The front of a robot's head needs a frame that holds the face and joins the two halves of the head's case. Datum is the head's centre.

The face is a sheet of 295.6 × 161.6 mm with R28 corners, 1.9 mm thick, its front 90 mm ahead; with its displays it weighs about 0.4 kg. At mid-height the sheet is notched to x ±138.2 over 44.6 mm. At least 250 × 140 mm of it must stay visible, and the displays fill x ±115 behind it. The case halves are 296 × 162 mm outside with 2.5 mm walls, begin 88.1 mm ahead and meet at mid-height. Each side has 4.5 mm holes 13 mm above and below the seam, 48 mm ahead and 68 mm behind the centre. Light must not leak from the side seams between the screws. The frame may stand 5 mm outside the case. Three a year, indoors.

One printed PA12 piece can be both frame and connector. It is sanded and painted black.

The rim is 300 × 166 mm, so it stands 2 mm outside the case and hides the front edges of both halves. Its 4 mm lip covers the sheet by 10.8 mm at the sides and 4.8 mm above and below, which leaves 274 × 152 mm in view. The sheet is trapped between lip and case, so the rim needs no screws in front.

From each side a strap, 44 mm high, runs back through the sheet's notch and along the inside of the case. It carries four M4 inserts, two for each half, and so ties the halves across the seam. Its 6.8 mm thickness holds inserts 6 mm long. The strap is cut out between the screws, where a web of 1.5 mm stays behind the seam to block light.

CAD program (FreeCAD, mm):

```python
"""Face rim."""

import FreeCAD as App
import Part
from FreeCAD import Vector

WALL = 2.5
INSERT_M4 = (5, 6)
SIDES = (1, -1)  # left, right
HEAD_W, HEAD_H, HEAD_R, HEAD_Y = 300, 166, 30, (-94, 96)
RIM_D, RIM_STEP, RIM_OPENING = 12, 2, (274, 152, 22)
FACE_Y = -90
SHELL_W, SHELL_H, SHELL_R = HEAD_W - 2 * RIM_STEP, HEAD_H - 2 * RIM_STEP, HEAD_R - RIM_STEP
STRAP_X, STRAP_H = (138.5, SHELL_W / 2 - WALL - 0.2), 44
SIDE_SCREWS = [(y, z) for z in (-13, 13) for y in (-48, 68)]
FAR = 500


def block(x, y, z):
    corner = Vector(min(x), min(y), min(z))
    return Part.makeBox(abs(x[1] - x[0]), abs(y[1] - y[0]), abs(z[1] - z[0]), corner)


def round_corners(box, axis, r):
    """Rounds the four edges of a box that run along an axis."""
    edges = [e for e in box.Edges if e.tangentAt(e.FirstParameter).cross(axis).Length < 1e-6]
    return box.makeFillet(r, edges)


def panel(w, h, r, start, end):
    """A rectangle with round corners, extruded along y from start to end."""
    return round_corners(block((-w / 2, w / 2), (start, end), (-h / 2, h / 2)), Vector(0, 1, 0), r)


def holes(spots, d):
    """Cylinders along x, through both sides."""
    return [Part.makeCylinder(d / 2, 2 * FAR, Vector(-FAR, y, z), Vector(1, 0, 0)) for y, z in spots]


rim = panel(HEAD_W, HEAD_H, HEAD_R, HEAD_Y[0], HEAD_Y[0] + RIM_D)
rim = rim.makeFillet(2.5, [e for e in rim.Edges if abs(e.CenterOfMass.y - HEAD_Y[0]) < 1e-4])
rim = rim.cut(panel(SHELL_W + 0.4, SHELL_H + 0.4, SHELL_R + 0.2, FACE_Y, 0))
rim = rim.cut(panel(*RIM_OPENING, -FAR, 0))
for s in SIDES:  # straps behind the seam
    rim = rim.fuse(block((s * STRAP_X[0], s * STRAP_X[1]), (FACE_Y, SIDE_SCREWS[1][0] + 10), (-STRAP_H / 2, STRAP_H / 2)))
rim = rim.removeSplitter()
for hole in holes(SIDE_SCREWS, INSERT_M4[0]):
    rim = rim.cut(hole)
rim = rim.cut(round_corners(block((-FAR, FAR), (10 - 44, 10 + 44), (-11, 11)), Vector(1, 0, 0), 8))
for s in SIDES:  # a web closes the seam
    rim = rim.fuse(block((s * (STRAP_X[1] - 1.5), s * STRAP_X[1]), (-36, 56), (-12, 12)))

result = rim.removeSplitter()
Part.show(result)
```
